- Rear cap of a sealed zoom camera head on a robot's mast; it comes off to reach the camera's plugs.
- Datum: rear end face of the tubular housing, on its axis; z into the housing.
- Housing: 68 mm outside, 62 mm bore, its mouth widened to 63.5 mm for the first 6.4 mm, then narrowing to the bore by a 30° ramp that ends at z 7.7. Three radial holes of 3.4 mm at z 4, at 30°, 150° and 270°.
- The camera's leads loop back to about z 14.
- The trapped air may warm by 40 K, which adds 14 kPa.
- IP65, -20 to +60 °C, and knocks against walls when the head turns.
- Quantity: 100 a year.

Radial screws keep the back smooth, but they must not open a path for water. The O-ring, 2 mm thick, therefore lies in a groove that begins at z 8.2, beyond the screws. The screw holes are also blind: 2.3 mm pilots that stop 1.3 mm short of the inside.

That sets the skirt. It is about 9 mm thick at the screws, giving a 9.5 mm tapping screw about 7 mm of nylon, and reaches 12.2 mm into the housing, short of the leads. Its first 6.2 mm is stepped up to 63.2 mm to fill the widened mouth.

The end wall is 2.5 mm thick. Warm air pushes on the cap with 0.014 MPa × 3,019 mm² = 42 N, or 14 N per screw. Outside, the cap tapers to 50 mm, so a knock glances off.

It is printed in PA12, since one cap per robot repays no mould.

The part in CadQuery (millimetres):

```python
"""Camera back. z runs into the housing from the middle of its length: the housing's rear end face, the brief's datum, lies at z = -48."""

import cadquery as cq

PILOT = 2.3  # for 2.9 tapping screws in nylon
LEAD_IN = 0.5
GROOVES = {1: (0.78, 1.3), 1.5: (1.15, 2), 2: (1.55, 2.6)}  # depth and width for each O-ring cord: 22% squeeze
RELIEFS = {1: 1, 1.5: 1, 2: 1.5}  # a bore is so much wider at its cross holes, which that cord passes untouched
HEAD_D = 68
HEAD_WALL = 3
HEAD_ENDS = (-48, 48)

HEAD_BORE = HEAD_D - 2 * HEAD_WALL
HEAD_BACK_SCREWS = (30, 150, 270)
HEAD_BACK_STEP, HEAD_BACK_SEAL = 6.2, HEAD_ENDS[0] + 8.2

back, tip, bore = HEAD_ENDS[0], HEAD_BACK_SEAL + 4, HEAD_BORE - 0.3
depth, width = GROOVES[2]
spigot_r = bore / 2
step_r, step_z = (bore + RELIEFS[2]) / 2, back + HEAD_BACK_STEP
groove_r = HEAD_BORE / 2 - depth

cap = (
    cq.Workplane("XZ")
    .polyline([
        (0, back - 8),
        (HEAD_D / 2 - 9, back - 8),
        (HEAD_D / 2, back - 2),
        (HEAD_D / 2, back),
        # the part of the spigot that fills the bore's wider mouth
        (step_r, back),
        (step_r, step_z - 0.3),
        (step_r - 0.3, step_z),
        (spigot_r, step_z),
        # O-ring groove
        (spigot_r, HEAD_BACK_SEAL),
        (groove_r, HEAD_BACK_SEAL),
        (groove_r, HEAD_BACK_SEAL + width),
        (spigot_r, HEAD_BACK_SEAL + width),
        # lead-in and hollow
        (spigot_r, tip - LEAD_IN),
        (spigot_r - LEAD_IN, tip),
        (spigot_r - 3.5, tip),
        (spigot_r - 8.5, back + 7),
        (spigot_r - 8.5, back - 5.5),
        (0, back - 5.5),
    ])
    .close()
    .revolve(360, (0, 0, 0), (0, 1, 0))
)

screw_hole = cq.Workplane("YZ", origin=(HEAD_D / 2, 0, back + 4)).circle(PILOT / 2).extrude(-10.3)
for angle in HEAD_BACK_SCREWS:
    cap = cap.cut(screw_hole.rotate((0, 0, 0), (0, 0, 1), angle))

result = cap
```
